The rear end of a servo motor needs a lid over its encoder that keeps out dust and splashes (IP64) and comes off for service. From the joint at z 0, the encoder is 58 mm across, central, and ends at z 31; its cable drops to it from above. The shield in front is 152.7 mm square with relieved corners. Its M4 threads start 19.5 mm below the joint, at (31.3, 68.3) and quarter turns from the axis, and take screws 35 mm long. It also has two round recesses, 8.6 wide and 2 deep, at (31.3, 69.1) and diagonally opposite. A flat rubber gasket, 2 mm thick and 2.8 wide, follows the edge of the shield's opening. The machine leaves 78 mm behind the joint. Expect 110 °C and 10,000 covers a year.

With no bearing or fit to hold, the cover can be die-cast to size in A380 and needs no machining. That asks for generous draft, so the outside tapers by 3°.

Only the encoder and the cable above it need depth. The body is therefore an upright block 99 mm wide and 43 mm long, with walls of 3.7 mm at its sides and 3.5 mm at its back, and it steps down to ears 13 mm thick on both sides.

The gasket lies in a recess 1.6 mm deep. Metal meets metal when the screws are tight, and the rubber is squeezed by 0.4 mm, a fifth of its thickness, however hard they are turned.

Screw heads sit 8 mm above the joint in 7.8 mm pockets. Two 1.5 mm pegs enter the shield's recesses, so the cover can't be fitted a quarter turn out. The corners without a screw are cored out to avoid thick lumps of metal.

Two of the four screws stand in the body, with their heads 31 mm below its back, and only 35 mm is free behind it. Down a closed pocket the short arm of a 3 mm key, 20 mm, wouldn't reach them, and the long arm, 63 mm, couldn't be got in. These two pockets are therefore open from z 13 to the back, both to the outside of the body and sideways to the nearest relieved corner, so that the short arm goes in from the side and the key can swing by 90°. At least 3 mm of wall is left between them and the encoder's room. A slot to the outside alone would let it swing by less than 50°, and a hexagon needs 60°.

The part in build123d (millimetres):

```python
"""Encoder cover."""

import math
from build123d import *

FRAME = 155
HALF = FRAME / 2
FLAT = 74
FACET = 30
EDGE_R, CREASE_R = 7, 8
WALL = 4
DRAFT, CORE_DRAFT, HOLE_DRAFT = 0.6, 1.1, 3
HOUSING_X = 112
SHIELD_X = 190
COVER_X = 222
REAR_X = 265
CLEARANCE = {2.5: 2.9, 3: 3.4, 4: 4.5, 5: 5.5, 8: 9}
ROOM_END, ROOM_ARM, ROOM_BLOCK, ROOM_FACET = 72, 23.7, 61.7, 65.3
HOUSING_LENGTH = SHIELD_X - HOUSING_X
SHIELD_LENGTH = COVER_X - SHIELD_X
SHIELD_INSET = HOUSING_LENGTH * math.tan(math.radians(DRAFT))
COVER_LENGTH, COVER_DRAFT, COVER_WALL, COVER_R = REAR_X - COVER_X, 3, 3.5, 2.5
COVER_INSET = SHIELD_INSET + SHIELD_LENGTH * math.tan(math.radians(DRAFT))
EAR_T, COVER_W = 13, 99
COVER_SCREW_AT = (31.3, 68.3)
COVER_SEAT_Z = 8
COVER_POCKET_D = 7.8
KEY_ROOM, KEY_ROOM_R = 4.2, 3  # the open pockets' walls: distance from the screw's axis, just clear of the round pocket, and fillet
COVER_CORE_AT, COVER_CORE_D = (69.5, 31.7), 7.6  # the corners without a screw are cored out
PEG_AT = (COVER_SCREW_AT[0], 69.1)
PEG_D = 8
PEG_HEIGHT = 1.5
GASKET_W = 2.8
GASKET_RECESS = 1.6


def polar(radius, degrees):
    return radius * math.cos(math.radians(degrees)), radius * math.sin(math.radians(degrees))


def rise(length, degrees):
    return length * math.tan(math.radians(degrees))


def swung(corners, degrees):
    """Corners (x, y) or (x, y, radius), turned about the axis."""
    c, s = polar(1, degrees)
    return [(x * c - y * s, x * s + y * c, *radius) for x, y, *radius in corners]


def around(corners, count=4):
    return [corner for k in range(count) for corner in swung(corners, k * 360 / count)]


COVER_HOLES = around([COVER_SCREW_AT])
PEGS = around([PEG_AT], 2)
FACET_REACH = HALF * math.sin(math.radians(FACET)) + FLAT / 2 * math.cos(math.radians(FACET))


def face_of(corners, plane=Plane.XY):
    """A sketch through corners (x, y) or (x, y, radius)."""
    with BuildSketch(plane) as sketch:
        with BuildLine():
            FilletPolyline([c[:2] for c in corners], radius=[c[2] if len(c) > 2 else 0 for c in corners], close=True)
        make_face()
    return sketch.sketch


def half_section(corners):
    """A sketch through corners (radius, z), to be revolved about z."""
    return face_of(corners, Plane.XZ)


def level(corners, z):
    return face_of(corners, Plane.XY.offset(z))


def on_facet(reach, x):
    return (reach - x * math.sin(math.radians(FACET))) / math.cos(math.radians(FACET))


def crease(reach, radius):
    at = reach / sum(polar(1, FACET))
    return at, at, radius


def outline(inset=0, edge=EDGE_R):
    """The motor's section: a square whose corners are relieved for the fixing screws."""
    half, reach = HALF - inset, FACET_REACH - inset
    flat = on_facet(reach, half)
    return around([(half, -flat, edge - inset), (half, flat, edge - inset), crease(reach, CREASE_R + inset)])


def block_room(grow=0):
    """The inside where screw blocks fill the corners."""
    end, arm, block, reach = ROOM_END + grow, ROOM_ARM + grow, ROOM_BLOCK + grow, ROOM_FACET + grow
    side = [(end, arm, 4 + grow), (block, arm, 6 - grow), (block, on_facet(reach, block), 4 + grow)]
    return around([(x, -y, r) for x, y, r in reversed(side)] + side + [crease(reach, 12 - grow)])


def cored(d, start, end, draft=CORE_DRAFT):
    """A cast hole or boss: d at start, and wider by its draft toward end."""
    return half_section([(0, start), (d / 2, start), (d / 2 + rise(abs(end - start), draft), end), (0, end)])


def beside_cover(half_width, z):
    """All that lies to one side of the cover's upright body, from z to the rear."""
    length = COVER_LENGTH + 1 - z
    corners = [(half_width, z, 1), (FRAME, z), (FRAME, z + length), (half_width - rise(length, COVER_DRAFT), z + length)]
    return extrude(half_section(corners), amount=FRAME, both=True, mode=Mode.PRIVATE)


def cover_room():
    depth = COVER_LENGTH - COVER_WALL
    with BuildPart() as room:
        lean = rise(depth, COVER_DRAFT)
        loft([level(block_room(), 0), level(block_room(-lean), depth - 1), level(block_room(-lean - 1), depth)], ruled=True)
        with PolarLocations(0, 2):
            add(beside_cover(COVER_W / 2 - COVER_WALL, EAR_T - COVER_WALL), mode=Mode.SUBTRACT)
    return room.part


def cover_cores():
    """Place and depth of the blind cores, in the ears and in the upright body by turns."""
    return list(zip(around([COVER_CORE_AT]), 2 * [EAR_T - WALL, COVER_LENGTH - 2 * COVER_WALL]))


def key_room():
    """The open corner through which a key reaches a screw in the upright body, and swings by 90 degrees."""
    sections = []
    for z in (EAR_T, COVER_LENGTH + 1):
        x, y = (at - KEY_ROOM - rise(z - EAR_T, CORE_DRAFT) for at in COVER_SCREW_AT)
        sections.append(level([(x, y, KEY_ROOM_R), (FRAME, y), (FRAME, FRAME), (x, FRAME)], z))
    return loft(sections, ruled=True, mode=Mode.PRIVATE)


with BuildPart() as cover:
    loft([level(outline(COVER_INSET, EDGE_R + 2), 0), level(outline(COVER_INSET + rise(COVER_LENGTH, COVER_DRAFT), EDGE_R + 2), COVER_LENGTH)], ruled=True)
    with PolarLocations(0, 2):
        add(beside_cover(COVER_W / 2, EAR_T), mode=Mode.SUBTRACT)
    fillet(cover.faces().sort_by(Axis.Z)[-1].edges(), COVER_R)
    add(cover_room(), mode=Mode.SUBTRACT)
    extrude(level(block_room(GASKET_W + 0.2), 0), amount=GASKET_RECESS, dir=(0, 0, 1), mode=Mode.SUBTRACT)
    with Locations(*PEGS):
        add(revolve(cored(PEG_D - 0.1, -PEG_HEIGHT, 0, HOLE_DRAFT), Axis.Z, mode=Mode.PRIVATE))
    with Locations(*COVER_HOLES):
        add(revolve(cored(CLEARANCE[4], -PEG_HEIGHT, COVER_SEAT_Z), Axis.Z, mode=Mode.PRIVATE), mode=Mode.SUBTRACT)
        add(revolve(cored(COVER_POCKET_D, COVER_SEAT_Z, COVER_LENGTH), Axis.Z, mode=Mode.PRIVATE), mode=Mode.SUBTRACT)
    with PolarLocations(0, 2):
        add(key_room(), mode=Mode.SUBTRACT)
    for at, depth in cover_cores():
        with Locations(at):
            add(revolve(cored(COVER_CORE_D, 0, depth, -1.5), Axis.Z, mode=Mode.PRIVATE), mode=Mode.SUBTRACT)

result = cover.part
```
